A palletizing robot stands on a column, whose foot plate rests on two bearers above the frame's steel base plate. The drive belt runs in the tunnel between them. Design the bearer.

Datum: the middle of its length, on the base plate.

- Carries the foot plate's underside 88.9 mm above the base plate.
- The foot plate, 25.4 mm thick, has 13.5 mm holes for M12 screws 150 mm each side of the datum. The screws go in from above and must come out for service.
- Steel closing plates stand against both ends, 370 mm apart.
- Keep clear of the opening through which the belt is changed. It begins 41 mm from the bearer's centre plane.
- The robot's peak moment of 2.4 kN m can act in any direction. With the bearers 250 mm apart, it pulls up to 6.2 kN on one screw.
- Weight low in the frame is welcome.
- Indoors, dry; 600 a year.

The bearer is a solid block between two plates, with one hard job: holding two M12 screws, either of which may pull with 6.2 kN. A tube would need threaded inserts and would save weight that the station wants low down. So it is sawn from S235 flat bar, 88.9 mm high as rolled, which sets the foot plate's height without milling. S235 also welds directly to the base plate.

The width is 50.8 mm. That leaves 19 mm of steel beside each thread and stays 16 mm clear of the belt's opening. The piece weighs 5.08 × 37 × 8.89 cm × 7.85 g/cm³ = 13 kg.

Both M12 threads are blind and 24 mm deep, twice the diameter. At 6.2 kN the screw's 84 mm² carries 74 MPa. Saw, drill and tap are the only steps before welding.

The model, in build123d:

```python
"""Column bearer. z = 0 is its top, 88.9 mm above the brief's datum; its length runs along y."""

import math
from types import SimpleNamespace as Sizes
from build123d import *

def sin(angle):
    return math.sin(math.radians(angle))


def tan(angle):
    return math.tan(math.radians(angle))


G_QUARTER = 13.16  # G1/4 pipe thread
NECK, MOTOR_NECK = 22, 25  # panel devices, M22 x 1; the lift motor's socket, M25 x 1.5
PITCH = {2: 0.4, 2.5: 0.45, 3: 0.5, 4: 0.7, 5: 0.8, 6: 1, 8: 1.25, 10: 1.5, 12: 1.75, G_QUARTER: 1.337, 18: 1, 20: 1, NECK: 1, MOTOR_NECK: 1.5, 30: 1.5}
CORE = {2: 1.6, 2.5: 2.05, 3: 2.5, 4: 3.3, 5: 4.2, 6: 5, 8: 6.8, 10: 8.5, 12: 10.2, G_QUARTER: 11.8, 18: 17, NECK: 21, 30: 28.5}
BEARER = Sizes(w=50.8, h=88.9, length=370, xs=(-140, 110), y=10, screw_y=150)  # carry the column
DOWN = (Align.CENTER, Align.CENTER, Align.MAX)
CUT = Mode.SUBTRACT


def outline(points):
    """A face through points (x, y); a third number breaks that corner: a chamfer, or if negative a radius."""
    edges, ends = [], []
    for before, here, after in zip([points[-1], *points], points, [*points[1:], points[0]]):
        corner, size = Vector(*here[:2]), here[2] if len(here) > 2 else 0
        back, on = ((Vector(*p[:2]) - corner).normalized() for p in (before, after))
        half = back.get_angle(on) / 2
        leg = size if size >= 0 else -size / tan(half)
        ends.append((corner + back * leg, corner + on * leg))
        if size > 0:
            edges.append(Edge.make_line(*ends[-1]))
        elif size < 0:
            crown = corner + (back + on).normalized() * -size * (1 / sin(half) - 1)
            edges.append(Edge.make_three_point_arc(ends[-1][0], crown, ends[-1][1]))
    edges += [Edge.make_line(a[1], b[0]) for a, b in zip(ends, [*ends[1:], ends[0]]) if (a[1] - b[0]).length > 1e-6]
    return Face(Wire(edges))


def revolved(points):
    """The solid that a half section (r, z) sweeps about z."""
    return Solid.revolve(Plane.XZ * outline(points), 360, Axis.Z)


def turned(points, mode=Mode.ADD):
    add(revolved(points), mode=mode)


def tapped(size, depth):
    """A blind thread, drilled three pitches deeper."""
    core, floor = CORE[size] / 2, depth + 3 * PITCH[size]
    turned([(0, 0), (size / 2, 0), (size / 2, -depth), (core, -depth), (core, -floor), (0, -floor - core * tan(20))], CUT)


with BuildPart() as bearer:
    Box(BEARER.w, BEARER.length, BEARER.h, align=DOWN)
    with Locations((0, -BEARER.screw_y), (0, BEARER.screw_y)):
        tapped(12, 24)

result = bearer.part
```
